- Carries the edge of a mirror glass inside its wooden frame, so that this edge never touches the wood.
- Datum: the front lip's inner face, on which the glass lies.
- Glass: 3 mm thick, 2.4 kg, ground edge, 117 mm radius at its ends.
- The rebate's wall runs parallel, 2 mm outside the glass; the rebate is 7 mm deep and closed by a panel.
- Two blocks at each end of the oval, 30° to either side of its tip; either end may be down.
- Load: 23.5 N on two blocks, or 13.6 N each, with knocks in transport.
- Must last the life of the mirror, out of reach. 80,000 a year.

With 2 mm between glass and wall, the thickness is settled, and what remains is the material and the footprint. EPDM rubber cushions the ground edge and ages well where nobody can replace it.

The block is 15 mm long and 6 mm wide. The glass stands on 15 × 3 = 45 mm² of it, so 13.6 N gives only 0.3 MPa, and the rubber keeps its thickness. Its width spans the whole edge of the glass and leaves 1 mm free under the panel.

On a wall of 119 mm radius a straight 15 mm block stands off by about 0.2 mm at most, which the rubber follows when it is glued down. That allows a flat piece, die-cut from 2 mm sheet with 1 mm corners.

The model, in FreeCAD:

```python
"""Setting block. z = 0 is the face glued to the rebate's wall, +z points to the glass, and the lip's inner face is at y = 3."""

import FreeCAD as App
import Part
from FreeCAD import Vector

GLASS_ROOM = 2
PAD_R = 1
SETTING_L = 15
SETTING_W = 6

block = Part.makeBox(
    SETTING_L, SETTING_W, GLASS_ROOM, Vector(-SETTING_L / 2, -SETTING_W / 2, 0)
)
upright_edges = [e for e in block.Edges if e.BoundBox.ZLength > GLASS_ROOM / 2]
result = block.makeFillet(PAD_R, upright_edges)

Part.show(result)
```
